The hollow base of a robot is closed from below by a thin steel plate, which must keep grinding dust and splashed water away from motor and plugs. This part seals the plate.
- The plate lies in a recess of 256 × 252 mm, 7 mm above the floor, round an opening of 230 × 226 mm with the same centre.
- The plate is 1.5 mm thick and measures 254 × 250 mm. Its screw heads are 2.2 mm high, and nothing may touch the floor.
- Twelve M4 screws hold it, at ±121 and ±40.3 mm along the long side and ±119 and ±39.7 mm along the short one, all on the rim.
- The recess is milled, and the plate may bow slightly between screws.
- The seal must stay put while the plate is fitted from underneath.

A thin plate with screws 80 mm apart bows between them, so a hard paper gasket would leak there. I use closed-cell EPDM foam, 3 mm thick and squeezed to 2, which follows the gap and takes up no water. The stack is then 2 + 1.5 + 2.2 = 5.7 mm, less than the 7 mm above the floor.

The frame has the plate's outline and is 12 mm wide, which brings its inner edge flush with the opening. The screws pass 6 mm from the outer edge, in the middle of the frame, through 4.5 mm holes, so foam lies on both sides of each.

It is cut by laser in one piece, so there are no joints at the corners, and no cutting die is needed. A self-adhesive back holds it overhead. No spacer limits the squeeze, so the fitter must tighten the screws evenly and stop at 2 mm.

CAD program (CadQuery, mm):

```python
"""Floor gasket, drawn unsqueezed. The centre of frame and opening lies at x = 10, y = 0; z = 0 is the face glued to the base, and z points down to the plate."""

import cadquery as cq


def oblong(x0, x1, y0, y1, corner, thick):
    return (
        cq.Workplane("XY")
        .box(x1 - x0, y1 - y0, thick, centered=False)
        .edges("|Z")
        .fillet(corner)
        .translate((x0, y0, 0))
    )


CLEAR = {4: 4.5}  # ISO 273
PLATE_FOAM = (3, 2)
FLOOR = (-117, 137, -125, 125, 9)  # the plate that closes the base from below
BASE_RIGHT = -115
BASE_LEFT = 135
FLOOR_SCREWS = [
    ((BASE_RIGHT + BASE_LEFT) / 2 + 121 * u / 3, 119 * v / 3)
    for u in (-3, -1, 1, 3)
    for v in (-3, -1, 1, 3)
    if 3 in (abs(u), abs(v))
]


def inset(shape, by):
    """An oblong, drawn in on every side."""
    x0, x1, y0, y1, corner = shape
    return x0 + by, x1 - by, y0 + by, y1 - by, max(corner - by, 1)


thick = PLATE_FOAM[0]
screw_holes = cq.Workplane("XY").pushPoints(FLOOR_SCREWS).circle(CLEAR[4] / 2).extrude(thick)

result = (
    oblong(*FLOOR, thick)
    .cut(oblong(*inset(FLOOR, 12), thick))
    .cut(screw_holes)
)
```
